- Job: the top of an outrunner motor's rotor. It joins shaft, steel flux ring, magnets and propeller.
- Heights are from the motor's mounting face.
- Shaft: a press seat of 5.032 mm from 16.3 to 18.8 mm, above a 7 mm collar that ends at 16.3. An M5 stud continues upward.
- Flux ring: bore 25.2 mm, outside 26.8 mm, from 6 to 14.9 mm.
- Fourteen magnets, 4.4 mm wide, stand inside the ring from 6.2 to 13.7 mm and need even spacing. Their inner faces are at radius 11.2.
- Windings reach 15.2 mm high, out to radius 9.9.
- A propeller hub 12.8 mm across is clamped on top.
- Duty: 34,000 rpm, 0.24 N m and 19 N of thrust, outdoors. The windings need cooling air.
- 6,000 a year.

Everything here must run true at 34,000 rpm, so the bell is turned: shaft hole, underside and the ring's spigot in one chucking. 7075-T6 is light and strong, and being non-magnetic it leaves the flux to the steel ring.

The spigot is 25.23 mm across, a 0.03 mm press in the ring. Its lower 2 mm is slotted into 14 fingers. The slots are 4.5 mm wide, so each magnet drops in with 0.1 mm of play and the fingers set the pitch.

The web's underside lies about 0.6 mm above the windings. Its hub is 2.9 mm thick, from the shaft's collar to a 9.6 mm seat at 19.2 mm, so the propeller nut clamps propeller, bell and collar together.

Ten windows are milled through the web, which leaves five V-shaped pairs of spokes. They let air through to the windings and take mass off the rotor.

The part in CadQuery (millimetres):

```python
"""Motor bell."""

import math
import cadquery as cq

BELL_D = 26.8
RING_BORE = 25.2
RING_TOP = 14.9
RIM_EDGE, RIM_TOP, CROWN_Z, SEAT_Z, SEAT_D = 16.8, 17.3, 18.8, 19.2, 9.6
SPIGOT_Z, SKIRT_BORE, SKIRT_TOP, WEB_Z, WEB_D = 13.7, 23.6, 15.6, 16.3, 12  # underside of the bell
SPOKE_PAIRS, WINDOW_Z = 5, 15.4
BELL_VEE = [(4.6, 0, 1.4), (11.8, -3.9, 0.8), (12.5, 0, 11), (11.8, 3.9, 0.8)]  # window inside a pair of spokes
BELL_GAP = [(5.4, -2, 0.8), (12, -2.8, 0.8), (12.3, 0, 11), (12, 2.8, 0.8), (5.4, 2, 0.8)]  # window between two pairs
POLES = 14
MAGNET_W = 4.4
FINGER_Z, MAGNET_SLOT = SPIGOT_Z - 2, MAGNET_W + 0.1  # fingers of the bell stand between the magnets and set their pitch
RING_PRESS = 0.03
SHAFT_D = 5


def corner_arcs(corners):
    """For each corner of an outline: where its radius starts, its middle and its end."""
    arcs = []
    for k, (x, y, r) in enumerate(corners):
        here = cq.Vector(x, y)
        a, b = ((cq.Vector(*corners[i % len(corners)][:2]) - here).normalized() for i in (k - 1, k + 1))
        half = a.getAngle(b) / 2
        arcs.append((here + a * (r / math.tan(half)), here + (a + b).normalized() * (r / math.sin(half) - r), here + b * (r / math.tan(half))))
    return arcs


def window_cutter(corners):
    """The solid that cuts a window with rounded corners."""
    arcs = corner_arcs(corners)
    outline = cq.Workplane("XY", origin=(0, 0, WINDOW_Z)).moveTo(arcs[-1][2].x, arcs[-1][2].y)
    for start, middle, end in arcs:
        outline = outline.lineTo(start.x, start.y).threePointArc((middle.x, middle.y), (end.x, end.y))
    return outline.close().extrude(SEAT_Z - WINDOW_Z)


BELL_TOP = [(SEAT_D / 2, SEAT_Z), (SEAT_D / 2 + 0.4, CROWN_Z), (RING_BORE / 2, RIM_TOP), (BELL_D / 2, RIM_EDGE)]
SPIGOT_D = RING_BORE + RING_PRESS

bell = (
    cq.Workplane("XZ")
    .polyline([(SHAFT_D / 2, WEB_Z + 0.3), (SHAFT_D / 2, SEAT_Z), *BELL_TOP, (BELL_D / 2, RING_TOP), (SPIGOT_D / 2, RING_TOP),
               (SPIGOT_D / 2, FINGER_Z + 0.3), (SPIGOT_D / 2 - 0.3, FINGER_Z), (SKIRT_BORE / 2, FINGER_Z), (SKIRT_BORE / 2, SKIRT_TOP),
               (WEB_D / 2, WEB_Z), (SHAFT_D / 2 + 0.3, WEB_Z)])
    .close()
    .revolve(360, (0, 0, 0), (0, 1, 0))
)

magnet_slots = (
    cq.Workplane("XY", origin=(0, 0, FINGER_Z))
    .polarArray(SKIRT_BORE / 2, 0, 360, POLES)
    .rect(2, MAGNET_SLOT)
    .extrude(SPIGOT_Z - FINGER_Z)
)
bell = bell.cut(magnet_slots)

for window, shift in ((BELL_VEE, 0), (BELL_GAP, 0.5)):
    cutter = window_cutter(window)
    for k in range(SPOKE_PAIRS):
        bell = bell.cut(cutter.rotate((0, 0, 0), (0, 0, 1), 360 / SPOKE_PAIRS * (k + shift)))

result = bell
```
